Twenty-four of these a year join the two halves of small spring hinges on satellite solar panels. Each half has a blind bore, 2.0 mm in diameter and 6 mm deep; the bores face each other across a 7 mm gap and may be 0.2 mm out of line. A torsion spring lies round the axis in the gap, and its inside shrinks to 2.9 mm when the panel is folded. At launch a hinge carries 15 N across its axis. Afterwards it turns once, by up to 180°, in vacuum, with only a few N mm to drive it, and no oil is allowed.

Blind bores can trap the pin, so it needs no head, clip or glue. Its journals are 1.9 mm in diameter and reach 4.4 mm into each bore. The 0.1 mm of play lets it tilt by 0.1 / 4.4, which over the 11.4 mm between the middles of these lengths takes up about 0.25 mm of misalignment.

Between the journals a collar, 2.7 mm in diameter and 6.8 mm long, fills the gap with 0.2 mm of end play. It keeps the halves apart and guides the spring, with 0.1 mm all round when this is wound tight.

The worst section is the journal at the bore's mouth: 15 N x 3.5 mm / 0.67 mm³ = 78 MPa, far below what hard-drawn 301 wire bears. The wire is bought at the collar's size, and each journal is turned close to the collet, so that the thin end doesn't bend away. A dry PTFE film takes the place of oil.

CAD program (FreeCAD, mm):

```python
"""Hinge pin. Captive between two blind bores; its collar is the thrust face and the spring's mandrel. It has a PTFE film, and floats: the bores may be 0.25 mm out of line."""

import FreeCAD as App
import Part
from FreeCAD import Vector

KNUCKLE_GAP = 7
PIN_D = 2
PIN_PLAY = 0.1
PIN_END = 4.5
PIN_COLLAR_D = 2.7
PIN_FLOAT = 0.2


def half_section(*corners):
    """The section of a round piece from (radius, z) corners."""
    points = [Vector(r, 0, z) for r, z in corners]
    return Part.Face(Part.makePolygon(points + points[:1]))


def turned(*corners):
    return half_section(*corners).revolve(Vector(0, 0, 0), Vector(0, 0, 1), 360)


PIN_R, PIN_HALF = (PIN_D - PIN_PLAY) / 2, (KNUCKLE_GAP - PIN_FLOAT) / 2
PIN_HALF_SECTION = ((PIN_COLLAR_D / 2, PIN_HALF), (PIN_R, PIN_HALF), (PIN_R, PIN_HALF + PIN_END - 0.3), (PIN_R - 0.3, PIN_HALF + PIN_END), (0, PIN_HALF + PIN_END))
HINGE_PIN = tuple((r, -z) for r, z in reversed(PIN_HALF_SECTION)) + PIN_HALF_SECTION

result = turned(*HINGE_PIN)
Part.show(result)
```
